A clamping plate rocks 2.2 degrees either way on three of these, and one alone may have to hold 8.5 kN. Distances are forward from the ground face of the body behind, which is 27 mm thick with an M10 thread right through: the rocking centre lies at 25 mm; a fixed mounting plate with a 13 mm hole for the screw fills the first 13 mm; the clamping plate runs from 15 to 32 mm, with a 13 mm hole, a 19 mm counterbore from the front, and between them a 90-degree conical seat whose apex lies 14.1 mm behind the rocking centre. All three must come to the same height without adjustment, and an operator in front must not be able to loosen them. That makes 4,500 a year, greased on assembly.

A ball centred on the rocking point touches that cone at a radius of 14.1 × sin 45° = 10 mm. Only the zone that can touch is spherical, between the 12 mm shank and the 16 mm head. The plate's back, 10 mm behind the centre, shifts 10 × sin 2.2° = 0.4 mm as it rocks, and the shank has 0.5 mm all round.

The shank's shoulder is drawn tight on the body and sets the height. Shoulder and ball are turned in one chucking, so all three agree. Tightening to 18 N m gives about 18 / (0.2 × 0.010) = 9 kN, more than the load. In the 7.8 mm relief behind the shoulder that is 190 N/mm², which suits 42CrMo4.

The head is plain. A 5 mm hexagon socket, 6 mm deep, is broached in the tail, which ends 9 mm inside the body's back, so only a key from behind can turn it. The screw is blackened.

The part in FreeCAD (millimetres):

```python
"""Pivot screw. The origin is the ball's centre, 25 mm in front of the body's ground face; z points forward, to the head."""

import math
import FreeCAD as App
import Part
from FreeCAD import Vector

EDGE = 0.5  # chamfer
DRILL_POINT = 0.3  # length of a drill's cone, in diameters
TANG_T = 13
BODY_T = 27
M10 = 10
MOUNT_T = TANG_T
PLATE_T, PLATE_GAP = 17, 2
PIVOT_HEAD_D = 16
PIVOT_PROUD = 0.5
AXIS_DEPTH = 7  # ball's centre, under the clamping plate's front face
BALL_R = 10
PIVOT_L, PIVOT_SHANK_D = 43, 12  # length from the ball's centre
RELIEF_D, RELIEF_W = 7.8, 3  # between thread and shoulder
PIVOT_KEY, PIVOT_KEY_DEPTH = 5, 6  # socket in the tail
PILOT_D, PILOT_DEPTH = 5.1, 7.5  # chip room under the socket
MOUNT_FACE = BODY_T + MOUNT_T
PLATE_BACK = MOUNT_FACE + PLATE_GAP
PLATE_FACE = PLATE_BACK + PLATE_T
AXIS_Z = PLATE_FACE - AXIS_DEPTH
PIVOT_SHANK_L = AXIS_Z - BODY_T

head_r, shank_r, top = PIVOT_HEAD_D / 2, PIVOT_SHANK_D / 2, AXIS_DEPTH + PIVOT_PROUD
rim = Vector(head_r, 0, -math.sqrt(BALL_R**2 - head_r**2))
neck = Vector(shank_r, 0, -math.sqrt(BALL_R**2 - shank_r**2))
ball_mid = (rim + neck).normalize() * BALL_R

outline = Part.makePolygon([
    rim,
    Vector(head_r, 0, top - EDGE),
    Vector(head_r - EDGE, 0, top),
    Vector(0, 0, top),
    Vector(0, 0, -PIVOT_L),
    Vector(M10 / 2 - 2 * EDGE, 0, -PIVOT_L),
    Vector(M10 / 2, 0, -PIVOT_L + 2 * EDGE),
    Vector(M10 / 2, 0, -PIVOT_SHANK_L - RELIEF_W),
    Vector(RELIEF_D / 2, 0, -PIVOT_SHANK_L - RELIEF_W),
    Vector(RELIEF_D / 2, 0, -PIVOT_SHANK_L),
    Vector(shank_r, 0, -PIVOT_SHANK_L),
    neck,
])
ball = Part.Arc(neck, ball_mid, rim).toShape()
profile = Part.Face(Part.Wire(outline.Edges + [ball]))
screw = profile.revolve(Vector(0, 0, 0), Vector(0, 0, 1), 360)

key_r = PIVOT_KEY / 2 / math.cos(math.pi / 6)  # to a corner
corners = [
    Vector(key_r * math.cos(i * math.pi / 3), key_r * math.sin(i * math.pi / 3), -PIVOT_L)
    for i in range(6)
]
socket = Part.Face(Part.makePolygon(corners + [corners[0]])).extrude(Vector(0, 0, PIVOT_KEY_DEPTH))
screw = screw.cut(socket)

pilot = Part.makeCylinder(PILOT_D / 2, PILOT_DEPTH, Vector(0, 0, -PIVOT_L))
point = Part.makeCone(PILOT_D / 2, 0, DRILL_POINT * PILOT_D, Vector(0, 0, -PIVOT_L + PILOT_DEPTH))
screw = screw.cut(pilot).cut(point)

result = screw.removeSplitter()
Part.show(result)
```
